On top of a mower's height knob, turned by hand outdoors in sun and rain, a cover must hide the fixing screw and show the setting. The knob's flat seat is the datum: it lies in a round recess 48.3 mm across and 2 mm deep, with a central well 15 mm across that is clear for 20 mm down, and a 3.3 mm hole, right through the 2.2 mm thick floor, 13.5 mm from the axis at 90 degrees. Seen from above and counted anticlockwise, the mark has to point to 215 degrees; the cover must come off for service, and 30,000 are needed a year.

The cover carries no load but must neither turn nor rattle. A hollow spigot, 5 mm long, enters the well, and eight small ribs on it press about 0.1 mm into the wall. The ribs crush to fit, so neither part needs a close tolerance, and their grip is light enough to prise the cap out. But the disc lies flush with the rim and flat on the seat, with only about 0.4 mm round it, so a plain edge would let no tool get under it. The edge therefore has a notch opposite the mark, 6 mm wide and 4 mm deep, and from there a relief in its underside, 5 mm wide, 1.2 mm high and 2 mm further in. A screwdriver has to slope down over the knob's rim, 2 mm in 6.4 mm, which leaves it 0.55 mm under the notch's edge: room for a small blade, 0.5 mm thick and 3 mm wide, that levers on the rim.

A round spigot would allow any angle, so a 3 mm peg, 2 mm long, drops into the offset hole. It fixes the mark at 215 degrees and makes wrong assembly impossible.

The disc is 47.6 mm across, which leaves an even gap of about 0.4 mm in the recess. It is 2 mm thick at the edge, flush with the rim, and crowned by 1 mm so that rain runs off.

The mark is an outlined pointer moulded into the top, so it can't wear off like print. ASA keeps its colour in the sun, and injection moulding forms all of this between two halves.

The model, in CadQuery:

```python
"""Knob cap. z runs up the knob's axis, with the knob's flat seat at z = 234; angles count from x."""

import math
import cadquery as cq

DRAFT = 1
CRUSH = 0.2  # on the diameter, of the ribs in a moulded press seat
KNOB_TOP = 236
KNOB_CAP_R = 24
POINTER = 215
CAP_PEG_R = 13.5


def outline(x0, y0, x1, y1, radius, inset=0):
    """A symmetric outline from half width y0 at x0 to y1 at x1, rounded at x0, and set in by inset."""
    slope = (y1 - y0) / (x1 - x0)
    drop = inset * math.hypot(1, slope)
    a, ya = x0 + inset, y0 + slope * inset - drop
    b, yb = x1 - inset, y1 - slope * inset - drop
    return (
        cq.Sketch()
        .polygon([(b, -yb), (b, yb), (a, ya), (a, -ya), (b, -yb)])
        .vertices("<X")
        .fillet(radius - inset)
    )


def drafted(sketch, z0, z1, draft=DRAFT):
    """The outline at z0, narrowing toward z1."""
    return cq.Workplane("XY", origin=(0, 0, z0)).placeSketch(sketch).extrude(z1 - z0, taper=draft)


seat = KNOB_TOP - 2

# the crowned top blends into its flat centre with a radius of 130
turn = math.atan2(1, KNOB_CAP_R - 0.25 - 12)
reach = 130 * math.tan(turn / 2)
cap = (
    cq.Workplane("XZ")
    .polyline([
        (0, seat), (5.7, seat), (5.8, seat - 5), (7, seat - 5), (7.3, seat - 4.6), (7.36, seat),
        (KNOB_CAP_R - 0.2, seat), (KNOB_CAP_R - 0.25, KNOB_TOP),
    ])
    .lineTo(12 + reach * math.cos(turn), KNOB_TOP + 1 - reach * math.sin(turn))
    .tangentArcPoint((12 - reach, KNOB_TOP + 1), relative=False)
    .lineTo(0, KNOB_TOP + 1)
    .close()
    .revolve(360, (0, 0, 0), (0, 1, 0))
)

# ribs with a lead-in that make a press fit on the spigot
mouth = seat - 4.4
rib = (
    cq.Workplane("XZ")
    .polyline([(0, mouth), (0.25, mouth), (0.6, mouth + 1.2), (0.6, seat), (0, seat)])
    .close()
    .revolve(360, (0, 0, 0), (0, 1, 0))
    .val()
)
ribs = (
    cq.Workplane("XY")
    .polarArray(15 / 2 - (0.6 - CRUSH / 2), 22.5, 360, 8)
    .eachpoint(lambda loc: rib.moved(loc))
)
cap = cap.union(ribs)

# sets the pointer
peg = cq.Workplane("XY", origin=(0, CAP_PEG_R, seat)).circle(3 / 2).extrude(-2, taper=0.6)
cap = cap.union(peg)

# the pointer's groove
pointer = (6, 3, KNOB_CAP_R + 3, 6, 2.6)
groove = drafted(outline(*pointer), KNOB_TOP + 2, KNOB_TOP - 0.3, draft=2).cut(
    drafted(outline(*pointer, inset=1.1), KNOB_TOP + 2, KNOB_TOP - 0.3, draft=-2)
)
cap = cap.cut(groove.rotate((0, 0, 0), (0, 0, 1), POINTER))

# a notch and a relief under the disc, for a screwdriver; both narrow upward, so the mould's lower half forms them
notch = drafted(outline(KNOB_CAP_R - 4.2, 3, KNOB_CAP_R + 3, 3, 1), seat, KNOB_TOP + 2)
relief = drafted(outline(KNOB_CAP_R - 6.2, 2.5, KNOB_CAP_R + 3, 2.5, 1), seat, seat + 1.2)
for tool in (notch, relief):
    cap = cap.cut(tool.rotate((0, 0, 0), (0, 0, 1), POINTER + 180))

result = cap
```
